On a foam-bodied survey aircraft, hands press on the soft top skin beside the left wing joint each time the wing goes on. We want a thin guard there, near the trailing edge.

Measure x from the centre line, stations aft from the nose and heights from the chord plane. The body's foam ends at x -200, and a 3 mm plywood rib fills the rest, out to the joint at x -203. The joint must stay free. The hatch's edge is at x -78. At station 545 the skin stands 18 mm high at the joint and 21 mm at x -140. It curves both ways and falls to a blunt edge, 2 mm above the chord plane, at station 686 by the joint and about 695 at x -140. The guard sees sun, grit and fingertips but no real load. It must add almost no mass. We need 1,000 a year.

A flat film would wrinkle on a skin that curves both ways, so this is PET sheet, vacuum-formed to the skin and then trimmed. At 0.4 mm it spreads a fingertip's pressure and weighs only a few grams. Adhesive on its back holds it.

It covers x -140 to -199.5, from station 545 back to just short of the trailing edge. The outer side stops 0.5 mm short of the plywood rib and 3.5 mm short of the joint, so the wing can't catch it when it slides on. The rear is trimmed 3 mm above the chord plane, 1 mm above the blunt edge, so the film never wraps round a corner where it would lift. The rear is cut square through the sheet, along the line where its underside is 3 mm above the chord plane: about station 676 by the joint and 689 at x -140. The sheet slopes only 6 to 8° there, so with a level cut the last 3 to 4 mm would taper to nothing and stand clear of the skin, where a fingertip can lift them. The front inner corner has a 20 mm radius because a sharp corner in open skin is where peeling starts.

The model, in build123d:

```python
"""Left rear patch."""

import functools
import math
from bisect import bisect
from build123d import *

DRAFT = 2
PLY, FILM = 3, 0.4
Z_WING = 90  # chord plane above the belly
JOINT_X = 203
BODY_X = JOINT_X - PLY
ROOT_LE = 256
ROOT_TE = 686
ROOT_THICK = 46
CAMBER = 0.015
EDGE = 4  # thickness of the trailing edge
CHORD = (0, 0.004, 0.018, 0.045, 0.09, 0.15, 0.23, 0.33, 0.45, 0.58, 0.7, 0.81, 0.9, 0.96, 1)
TIP_R = 48
BODY = [(0, 0, 774, 1, 1), (20, 2, 772, 0.99, 1), (40, 9, 765, 0.95, 0.99), (55, 19, 753, 0.89, 0.98), (70, 38, 739, 0.8, 0.95),
        (85, 65, 727, 0.67, 0.88), (100, 99, 716, 0.49, 0.74), (115, 136, 707, 0.3, 0.52), (130, 170, 699, 0.16, 0.3),
        (145, 199, 693, 0.08, 0.15), (160, 220, 689, 0.03, 0.06), (180, 240, 687, 0.005, 0.01), (200, 254.5, ROOT_TE, 0, 0),
        (220, 265, ROOT_TE, 0, 0)]
BODY_CUTS = (11, 22, 33, 43, 53, 63, 74, 85, 97, 110, 123, 137, 152, 167, 183, 200, 218)
DROOP = 14  # of the nose
KEEL = [(0, -DROOP, -DROOP), (0.004, -2, -25), (0.018, 13, -38), (0.045, 28, -51), (0.09, 43, -65), (0.15, 57, -77), (0.23, 69, -86),
        (0.33, 76, -89.6), (0.45, 78, -89.6), (0.58, 75, -87), (0.7, 66, -78), (0.81, 50, -60), (0.9, 31, -37), (0.96, 15, -18), (1, 4, -4)]
HUMP = [(0, 1), (15, 0.975), (30, 0.88), (42, 0.7), (52, 0.42), (64, 0.18), (80, 0.05), (105, 0), (220, 0)]
HUMP_RISE = [(0, 0, 0), (0.58, 0, 0), (0.7, 3, 0), (0.81, 13, 0), (0.9, 35, -4), (0.96, 55, -11), (1, 65, -16)]
MOTOR_ROOF = 144
REAR_PATCH = [(140, 545), (BODY_X - 0.5, 545), (BODY_X - 0.5, 684), (175, 685), (140, 692)]
REAR_PATCH_R = 20


def at(x, station, z=Z_WING):
    return Vector(x, -station, z)


def along(rows, x):
    """The rows' values at x, on smooth curves that never overshoot them."""
    k = min(max(bisect([r[0] for r in rows], x) - 1, 0), len(rows) - 2)
    step, out = rows[k + 1][0] - rows[k][0], []
    t = (x - rows[k][0]) / step
    for c in range(1, len(rows[0])):
        rate = [(b[c] - a[c]) / (b[0] - a[0]) for a, b in zip(rows, rows[1:])]
        slope = [rate[0], *(2 * p * q / (p + q) if p * q > 0 else 0 for p, q in zip(rate, rate[1:])), rate[-1]]
        out.append((1 - t) ** 2 * ((1 + 2 * t) * rows[k][c] + t * step * slope[k])
                   + t * t * ((3 - 2 * t) * rows[k + 1][c] + (t - 1) * step * slope[k + 1]))
    return out if len(out) > 1 else out[0]


def plan(corners, radius=0, inset=0):
    """A face in plan, with round corners."""
    with BuildSketch() as face:
        points = [(x, -s) for x, s in corners]
        turn = sum(a[0] * b[1] - a[1] * b[0] for a, b in zip(points, points[1:] + points[:1]))
        Polygon(*(points if turn > 0 else points[::-1]), align=None)
        if radius:
            fillet(face.vertices(), radius)
        if inset:
            offset(amount=-inset, kind=Kind.INTERSECTION)
    return face.sketch


def pocket(face, floor, depth, blend=0, draft=DRAFT, place=Plane.XY):
    """A drafted room that opens upward from its floor, or downward if depth is negative."""
    with BuildPart() as room:
        add(extrude(face, depth, dir=(0, 0, 1), taper=-draft, mode=Mode.PRIVATE))
        if blend:
            fillet(room.edges().group_by(Axis.Z)[0 if depth > 0 else -1], blend)
    return place.offset(floor).location * room.part


def half_thickness(t):
    return 5 * (0.2969 * math.sqrt(t) - 0.126 * t - 0.3516 * t ** 2 + 0.2843 * t ** 3 - 0.1036 * t ** 4)


def aerofoil(t, side, chord, thick, twist):
    """Height of the upper (1) or lower (-1) surface at the share t of the chord."""
    middle = CAMBER * 8.7 * t * (1 - t) * (0.85 - t) + math.tan(math.radians(twist)) * (t - 0.3)
    return chord * middle + side * ((thick - 0.3 * EDGE) * half_thickness(t) + EDGE * t / 2)


ROUND_THE_NOSE = [(t, 1) for t in CHORD[::-1]] + [(t, -1) for t in CHORD[1:]]


def section(place, nose, tail, height):
    points = [place.from_local_coords((nose + t * (tail - nose), height(t, side))) for t, side in ROUND_THE_NOSE]
    curve = Edge.make_spline(points, parameters=[1 - side * math.sqrt(t) for t, side in ROUND_THE_NOSE])
    return Wire([curve, Edge.make_line(points[-1], points[0])])


def cut_at(x, angle=0):
    """The plane of a section (station, height) at x; the angle stays 0 here."""
    a = math.radians(angle)
    return Plane((x + TIP_R * math.sin(a), 0, Z_WING + TIP_R * (1 - math.cos(a))), x_dir=(0, -1, 0), z_dir=(-math.cos(a), 0, -math.sin(a)))


def body_height(x, t, side):
    nose, _, back, belly = along(BODY, abs(x))
    root = aerofoil(t, side, ROOT_TE - ROOT_LE, ROOT_THICK, 0)
    keel = along([(math.sqrt(r[0]), *r[1:]) for r in KEEL], math.sqrt(t))[side < 0]
    droop = DROOP * (1 - math.sqrt(t)) ** 2
    hump = along(HUMP, abs(x)) * along(HUMP_RISE, t)[side < 0]
    return root + (back if side > 0 else belly) * (keel + droop - root) - droop * max(1 - nose / ROOT_LE, 0) + hump


@functools.cache
def body_skin():
    cuts = sorted((0, *BODY_CUTS, *(-x for x in BODY_CUTS)))
    return Solid.make_loft([section(cut_at(x), *along(BODY, abs(x))[:2], functools.partial(body_height, x)) for x in cuts])


def film(skin, face, bottom, top):
    """A sheet lying on the skin, trimmed upright to an outline in plan, and cut square where its underside reaches bottom or top."""
    box = face.bounding_box()
    # The skin's face is cut at bottom before it is thickened, so that edge stands square to the skin
    around = Solid.make_box(box.size.X + 2, box.size.Y + 2, top - bottom, Plane((box.min.X - 1, box.min.Y - 1, bottom)))
    with BuildPart() as sheet:
        thicken((max(skin.faces(), key=lambda f: f.area) & around).faces(), FILM)
        add(pocket(face, bottom - 1, top - bottom + 2, draft=0), mode=Mode.INTERSECT)
    return sheet.part


def patch_outline(corners, radius):
    """Its first corner is round."""
    with BuildSketch() as face:
        add(plan(corners))
        fillet(face.vertices().sort_by_distance(at(*corners[0], 0))[0], radius)
    return face.sketch


@functools.cache
def make_right_rear_patch():
    return film(body_skin(), patch_outline(REAR_PATCH, REAR_PATCH_R), Z_WING + 3, MOTOR_ROOF)


right = make_right_rear_patch()

with BuildPart() as left:
    mirror(right, about=Plane.YZ)

result = left.part
```
